- Closes the top of a chip conveyor's 60° climb, and the bend at its foot, against hands and splashing coolant. It comes off with a tool to clear jams, so one person must be able to lift it.
- It lies on two flanges, each 94 to 113 mm from the middle. Measured down the slope from the upper seam, they run straight for 506 mm, bend by 52° (face radius 6 mm) to a fall of 8°, and run on for 92 mm.
- Tapped M5 holes in the flanges: 20, 235 and 450 mm from the seam, 107 mm either side of the middle. The flanges belong to a welded casing, so the holes scatter.
- Another cover butts against it at the seam. Beyond the flanges' lower end the intake must stay open for falling chips.
- It carries no load but its own weight.
- 300 a year.

One sheet covers both slope and apron. All six screws then sit on the straight slope, and the apron, lying on its flanges, needs none of its own. With the screws out, the cover lifts off square to the slope.

At 300 a year it is laser cut from S235 and folded on the brake. Since it only closes an opening, 2 mm is enough: about 616 × 226 × 2 mm³ of steel weighs 2.2 kg. A third millimetre would add 1.1 kg to a piece that is lifted by hand.

The 226 mm width ends flush with the flanges' outer edges. The main fold has an inside radius of 4 mm, so its underside follows the flanges' 6 mm. The lower end turns up in a lip 17 mm high, flush with the flanges' end, and leaves the intake open.

Holes of 6.5 mm for M5 let each screw sit 0.75 mm off centre, for the scatter of the welded casing.

The model, in FreeCAD:

```python
"""Incline cover."""

import FreeCAD as App
import Part
from FreeCAD import Vector
from math import cos, radians, sin

WALL = 3
COVER = 2
COVER_HOLE = 6.5  # takes up the scatter of the welded casing
DEPTH = 102
INCLINE = 60
INTAKE_Z, HEAD_FLOOR = 104, 737  # undersides of the two level runs
CURVE_R = 175  # inside radius of the neck (upper curve) and the knee (lower curve)
NECK_X = 403
RISER_H = 44
COVER_W = 226
APRON_RUN, APRON_SLOPE, APRON_LIP = 36, 8, 13  # the incline cover runs on past its seam, flattens, and ends in an upturned lip
COVER_SCREW_Y = 107
INCLINE_SCREWS = (20, 235, 450)
SIDES = -1, 1
OUTER_R = CURVE_R + DEPTH
INCLINE_L = (HEAD_FLOOR - INTAKE_Z - (CURVE_R + OUTER_R) * (1 - cos(radians(INCLINE)))) / sin(radians(INCLINE))
KNEE = (NECK_X + (CURVE_R + OUTER_R) * sin(radians(INCLINE)) + INCLINE_L * cos(radians(INCLINE)), INTAKE_Z + OUTER_R)


def toward(point, heading, length):
    return point[0] + length * cos(radians(heading)), point[1] + length * sin(radians(heading))


def follow(point, heading, leg, share=1):
    """The point and heading after that share of a leg."""
    if not isinstance(leg, tuple):
        return toward(point, heading, leg * share), heading
    turn = leg[1] * share
    return toward(point, heading + turn / 2, 2 * leg[0] * sin(radians(abs(turn) / 2))), heading + turn


def beside(point, heading, left):
    """The point in the XZ plane that lies that far to the left of a course."""
    x, z = toward(point, heading + 90, left)
    return Vector(x, 0, z)


def strip(point, heading, legs, start, end):
    """The section of a bent sheet or bar that lies from start to end on the left of a course."""
    first = Part.LineSegment(*(beside(point, heading, left) for left in (start, end))).toShape()
    right_edges, left_edges = [], []
    for leg in legs:
        marks = [follow(point, heading, leg, share) for share in (0, 0.5, 1)]
        for left, edges in ((start, right_edges), (end, left_edges)):
            a, b, c = (beside(p, h, left) for p, h in marks)
            curve = Part.Arc(a, b, c) if isinstance(leg, tuple) else Part.LineSegment(a, c)
            edges.append(curve.toShape())
        point, heading = marks[-1]
    last = Part.LineSegment(*(beside(point, heading, left) for left in (start, end))).toShape()
    return Part.Face(Part.Wire([first] + right_edges + [last] + left_edges[::-1]))


SEAM = 90 - INCLINE  # heading from the neck's centre to its seam; the knee's seam lies opposite
APRON_START = toward(KNEE, SEAM, RISER_H - CURVE_R)
APRON_BEND = (2 * WALL, INCLINE - APRON_SLOPE)
APRON_FOLD = follow(*follow(APRON_START, -INCLINE, APRON_RUN), APRON_BEND)[0]
APRON_L = (KNEE[0] - APRON_FOLD[0]) / cos(radians(APRON_SLOPE))

legs = [INCLINE_L + APRON_RUN, APRON_BEND, APRON_L - 2 * COVER, (2 * COVER, 90), APRON_LIP]
section = strip((0, 0), 0, legs, 0, COVER)
section.translate(Vector(0, -COVER_W / 2, 0))
cover = section.extrude(Vector(0, COVER_W, 0))
holes = [
    Part.makeCylinder(COVER_HOLE / 2, COVER + 2, Vector(x, side * COVER_SCREW_Y, -1))
    for x in INCLINE_SCREWS
    for side in SIDES
]
cover = cover.cut(Part.makeCompound(holes))

result = cover
Part.show(result)
```
